- **Use:** the left control surface of a 1.3 kg flying wing. It swings 25° each way, at up to 30 m/s.
- **Datum:** mm out from the aircraft's centreline / behind the nose.
- **Hinge line:** through 153/375, swept back 27.3°, rising 3° outward. The wing's flank stands 1.5 mm ahead of it; a film 0.15 mm thick and 223 mm long joins the two and reaches 9.5 mm behind the line.
- **Form:** continues the wing, about 13 mm thick at the hinge. The trailing edge passes 153/448.5, swept 27.5°. The wing resumes at 381 out.
- **Drive:** a nylon clip, whose shoulder is 167.5 out. Its tongue, 2 mm thick with two 5 mm holes, reaches 195 out between 396 and 425 back. The servo can put 0.34 N m through it.
- **Propeller:** 254 mm across, on the centreline, turning about 470 behind the nose. Its tips pass 127 out.
- **Mass:** as low as possible, since it sits far behind the balance point.
- **Need:** 1,500 a year.

Low mass and a firm hold on the clip matter most. The elevon is moulded in foam round the clip: the tongue's flat faces press the drive's torque into the foam, and foam in its two holes keeps it from pulling out, so neither rests on glue.

It is left solid. The section falls from 13 mm to 3.4 mm at the trailing edge, and two skins of 3.2 mm, like the wing's lower one, would leave little to core. At 150 g a litre it weighs about 18 g.

The front flank stands 1.5 mm behind the hinge line, which makes a 3 mm gap for the film to bend in, and leans by 2°. A groove along it, 1.1 mm high and 9.5 mm deep from the hinge line, takes film and glue. The groove widens slightly toward its mouth so that the mould's blade draws out.

The outer end stops at 378 mm, 3 mm short of the wing. At the root the foam starts at the clip's shoulder, or 160 mm out behind the clip, the rear corner is cut off and the upper face slopes down, with two low studs and three ribs on it.

CAD program (FreeCAD, mm):

```python
"""Left elevon, built as the right one and mirrored. The result's origin lies on the clip's shoulder, 167.5 out and 397 behind the nose; x points inboard, y forward, z up."""

import FreeCAD as App
import Part
from FreeCAD import Vector
from math import cos, pi, radians, sqrt, tan

FOIL_LAW = (1.4845, -0.63, -1.758, 1.4215, -0.518)  # the four-digit thickness law
FOIL_POINTS = 10
CAMBER, REFLEX = 0.4, 1.4
TRAILING_EDGE = 3.4
WEB_DRAFT = 0.6
JOINT_X = 153
DIHEDRAL = 3
SWEEP, TRAILING_SWEEP = 35.3, 27.5
ROOT_LEAD, ROOT_TRAIL = -140, -448.5  # at JOINT_X
ROOT_THICK, TIP_THICK, WING_TAPER = 34, 24, 0.6
TIP_BEND, BEND_WIDTH = 486, 28
PANEL_START, PANEL_END = 145, TIP_BEND - BEND_WIDTH / 2
HINGE_Y, HINGE_SWEEP = -375, 27.3  # where the hinge line crosses JOINT_X
HINGE_GAP = 3
HINGE_BEVEL = 2
ELEVON_ROOT = 160
ELEVON_TIP = 378
ELEVON_CORNER = [(ELEVON_ROOT, -425), (196, -478)]  # cut away, clear of the propeller
ROOT_FACET, FACET_DROP = [(177, -398), (179, -452)], 2  # from this line the upper face slopes down to the root
ROOT_STUDS, ROOT_RIBS, ROOT_RELIEF_X = (-396, -406), (-413, -418, -423), 170.5  # they stand on that slope
ROOT_STUD, ROOT_RIB, ROOT_RELIEF = 4.5, (12, 3), 0.8
FLEXURE, FLEXURE_T = (26, 249, -9.5, 9), 0.15  # along the hinge line, and across it
GROOVE, GROOVE_T = (171, 374.6), 1.1  # in the elevon's nose, for the film and a bead of glue: x from and to, height
BLADE_T = 3
CLIP, JAW_T = [(1.5, -9), (9, -9), (14.5, -15), (14.5, -29), (1.5, -29)], 1.1
CLIP_PLAY = 0.2  # the jaws stand this much wider than the blade is thick
TONGUE, TONGUE_T = [(12, -29), (14.5, -29), (22, -40), (32, -50), (42, -44), (42, -35), (14.5, -20.8), (12, -20.8)], 2  # moulded into the elevon
TONGUE_KEYS, TONGUE_KEY = [(25, -34), (34, -41)], 5


def ahead(x, at_joint, sweep):
    """The y of a swept line at x."""
    return at_joint - (x - JOINT_X) * tan(radians(sweep))


def rise(x):
    """Height of the wing's chord at x."""
    return (x - JOINT_X) * tan(radians(DIHEDRAL))


def swept(sweep):
    """The direction of a swept line in the right wing's chord plane."""
    return Vector(1, -tan(radians(sweep)), tan(radians(DIHEDRAL))).normalize()


def oblong(x0, x1, y0, y1):
    return [(x0, y0), (x1, y0), (x1, y1), (x0, y1)]


def polygon(outline, z):
    points = [Vector(x, y, z) for x, y in outline]
    return Part.makePolygon(points + points[:1])


def prism(outline, start, end, plane=App.Placement()):
    """An outline drawn from start to end."""
    solid = Part.Face(polygon(outline, start)).extrude(Vector(0, 0, end - start))
    return solid.transformed(plane.toMatrix())


def inset(outline, by):
    """A counterclockwise outline with its sides moved inward."""
    points = [Vector(x, y, 0) for x, y in outline]
    sides = [(b - a).normalize() for a, b in zip(points, points[1:] + points[:1])]
    inward = [Vector(-side.y, side.x, 0) for side in sides]
    moved = [p + (inward[k - 1] + inward[k]) * (by / (1 + inward[k - 1].dot(inward[k]))) for k, p in enumerate(points)]
    return [(p.x, p.y) for p in moved]


def foil_half(u, taper):
    """Half the thickness at u along the chord, as a share of the greatest. taper thins the rear."""
    return (FOIL_LAW[0] * sqrt(u) + sum(c * u ** k for k, c in enumerate(FOIL_LAW) if k)) * (1 - taper * u * u)


def foil(lead, trail, thick, taper):
    """An upright aerofoil from the point lead to the point trail. taper thins its rear."""
    points = []
    for k in range(-FOIL_POINTS, FOIL_POINTS + 1):
        u = 1 - cos(pi * k / FOIL_POINTS / 2)
        half = thick * foil_half(u, taper) + u * TRAILING_EDGE / 2
        camber = CAMBER * thick * u * (1 - u) * (1 - REFLEX * u)
        points.append(lead + (trail - lead) * u + Vector(0, 0, camber + (half if k > 0 else -half)))
    curve = Part.BSplineCurve()
    curve.interpolate(Points=points, Parameters=[float(k) for k in range(len(points))])
    return Part.Wire([curve.toShape(), Part.makeLine(points[-1], points[0])])


def wing_section(x):
    thick = ROOT_THICK + (TIP_THICK - ROOT_THICK) * (x - JOINT_X) / (PANEL_END - JOINT_X)
    lead = Vector(x, ahead(x, ROOT_LEAD, SWEEP), rise(x))
    trail = Vector(x, ahead(x, ROOT_TRAIL, TRAILING_SWEEP), rise(x))
    return foil(lead, trail, thick, WING_TAPER)


def wing_skin():
    """The right panel with its elevon."""
    return Part.makeLoft([wing_section(PANEL_START), wing_section(PANEL_END)], True, True)


CLIP_PLANE = App.Placement(Vector(JOINT_X, HINGE_Y, 0), App.Rotation(Vector(0, 1, 0), -DIHEDRAL))  # the wing's chord plane
ELEVON_AT = CLIP_PLANE.multVec(Vector(CLIP[3][0], (CLIP[3][1] + CLIP[2][1]) / 2, 0))
HINGE_DIR = swept(HINGE_SWEEP)
HINGE_UP = CLIP_PLANE.Rotation.multVec(Vector(0, 0, 1))
HINGE_SECTION = App.Placement(CLIP_PLANE.Base, App.Rotation(HINGE_UP.cross(HINGE_DIR), HINGE_UP, HINGE_DIR, "ZXY"))


def behind_hinge():
    """All that lies behind the elevon's flank of the hinge's groove."""
    edge, lean = -HINGE_GAP / 2, -30 * tan(radians(HINGE_BEVEL))
    return prism([(edge, 0), (edge + lean, 30), (-140, 30), (-140, -30), (edge + lean, -30)], -40, 320, HINGE_SECTION)


def flexure_groove():
    """Along the elevon's nose, with draft. The film is glued against its upper lip."""
    floor, top, reach = FLEXURE[2], FLEXURE_T / 2, 40
    wide = reach * tan(radians(WEB_DRAFT))
    groove = prism([(floor, top - GROOVE_T), (floor + reach, top - GROOVE_T - wide), (floor + reach, top + wide), (floor, top)], -40, 320, HINGE_SECTION)
    return groove.common(prism(oblong(*GROOVE, -650, -300), -40, 50))


def root_facet(skin):
    """The plane of the slope at the elevon's root, its z axis upward."""
    def on_top(x, y):
        line = Part.makeLine(Vector(x, y, -50), Vector(x, y, 50))
        return Vector(x, y, max(v.Z for v in skin.common(line).Vertexes))

    a, b, c = (on_top(*at) for at in (*ROOT_FACET, ELEVON_CORNER[0]))
    normal = (c - Vector(0, 0, FACET_DROP) - a).cross(b - a)
    return App.Placement(a, App.Rotation(Vector(0, 0, 1), normal))


def above(plane, height=0):
    """All that lies more than height above a plane."""
    return prism(oblong(-400, 400, -400, 400), height, height + 100, plane)


def rib(x, y, length, width):
    """A bar with round ends, along x."""
    r, h = width / 2, (length - width) / 2
    a, b, c, d = Vector(x - h, y - r, 0), Vector(x + h, y - r, 0), Vector(x + h, y + r, 0), Vector(x - h, y + r, 0)
    outline = Part.Wire([
        Part.LineSegment(a, b).toShape(),
        Part.Arc(b, Vector(x + h + r, y, 0), c).toShape(),
        Part.LineSegment(c, d).toShape(),
        Part.Arc(d, Vector(x - h - r, y, 0), a).toShape(),
    ])
    return Part.Face(outline).extrude(Vector(0, 0, 10))


def root_relief(facet):
    """Two studs and three ribs on the slope at the elevon's root."""
    studs = [Part.makeCylinder(ROOT_STUD / 2, 10, Vector(ROOT_RELIEF_X, y, 0)) for y in ROOT_STUDS]
    ribs = [rib(ROOT_RELIEF_X, y, *ROOT_RIB) for y in ROOT_RIBS]
    return Part.makeCompound(studs + ribs).cut(above(facet, ROOT_RELIEF))


def elevon_blank():
    clip_x, clip_y = JOINT_X + CLIP[3][0] - 0.5, HINGE_Y + CLIP[3][1] - 1.2
    root = [(clip_x, -350), (clip_x, clip_y), (ELEVON_ROOT, clip_y), *ELEVON_CORNER]
    skin = wing_skin()
    facet = root_facet(skin)
    elevon = skin.common(prism([*root, (ELEVON_CORNER[1][0], -620), (ELEVON_TIP, -620), (ELEVON_TIP, -350)], -40, 50))
    elevon = elevon.common(behind_hinge()).cut(above(facet))
    elevon = elevon.fuse(root_relief(facet)).removeSplitter()
    return elevon.cut(flexure_groove())


def make_elevon_clip():
    """The clip's jaws, with draft both ways from the chord, and its tongue."""
    back = (BLADE_T + CLIP_PLAY) / 2 + JAW_T
    jaws = Part.makeLoft([polygon(inset(CLIP[::-1], abs(z) * tan(radians(1))), z) for z in (-back, 0, back)], True, True)
    tongue = prism(TONGUE, -TONGUE_T / 2, TONGUE_T / 2)
    for x, y in TONGUE_KEYS:
        tongue = tongue.cut(Part.makeCylinder(TONGUE_KEY / 2, TONGUE_T, Vector(x, y, -TONGUE_T / 2)))
    return jaws.fuse(tongue).removeSplitter()


def make_right_elevon():
    """Moulded round its clip, in its place on the aircraft."""
    return elevon_blank().cut(make_elevon_clip().transformed(CLIP_PLANE.toMatrix()))


left = make_right_elevon().mirror(Vector(0, 0, 0), Vector(1, 0, 0))

# The origin lies on the clip's shoulder, toward which the foam shrinks.
result = left.translated(Vector(ELEVON_AT.x, -ELEVON_AT.y, -ELEVON_AT.z))
Part.show(result)
```
